Welded frames never come out exact. On our cleaning robot we leave a nominal 1 mm gap wherever a 30 mm square corner post meets an end wall or a lug of the washing head, and we need something to fill it before the screws are tightened. The real gap will be anywhere from 0.5 to 1.5 mm.

Every joint has two screws at 33 mm centres on the post's middle line. Four joints use M6 screws and two use M8. At the tightest joint the post's face ends 15 mm beyond the centre of the nearest screw. The filler must carry the full clamping force of the screws without settling, and it stays wet for long spells between aluminium parts. Six go into each robot, 1,200 a year. One shape for all six places, please.

A flat plate of 5052 aluminium fills the gap: it does not creep under the screws as a plastic one would, and it forms no galvanic pair with the aluminium on either side. It is laser-cut and anodised. The nominal piece is 1 mm thick; the same outline cut from 0.5 to 1.5 mm sheet covers the spread, and the fitter picks the one that fits.

The two holes are 9 mm at 33 mm centres. That clears M8, and an M6 screw passes too, so one shape serves all six joints, provided that the M6 ones have wide washers. An M6 hexagon head is 10 mm across flats and reaches only 0.5 mm past the edge of a 9 mm hole, so on its own it would press the 2 mm end wall into the hole and the screw would slacken. We therefore ask the frame's designer, whose screws these are, for a wide washer, 18 mm across and 1.6 mm thick, under the head of each of the eight M6 screws; that reaches 4.5 mm past the hole's edge. The 16 mm long screws still have about 9 mm of thread in the post at worst.

The outline is 28 x 61 mm. It stays 1 mm inside the post's edges on both sides and 1 mm short of its end, so nothing sticks out, and it still backs the joint for 14 mm beyond each screw. The 2 mm corner radii leave no sharp points for the fitter's fingers.

The model, in build123d:

```python
"""Post shim."""

from build123d import *

CLEAR = {3: 3.4, 4: 4.5, 5: 5.5, 6: 6.6, 8: 9, 10: 10.5}  # clearance holes
POST_R = 2
SHIM_W, SHIM_L, SHIM_T = 28, 61, 1  # fills the assembly gap between a post and a wall or lug; picked from 0.5 to 1.5 thick
BOLT_PITCH = 33

with BuildPart() as shim:
    with BuildSketch():
        RectangleRounded(SHIM_W, SHIM_L, POST_R)
        with GridLocations(0, BOLT_PITCH, 1, 2):
            Circle(CLEAR[8] / 2, mode=Mode.SUBTRACT)
    extrude(amount=SHIM_T)

result = shim.part
```
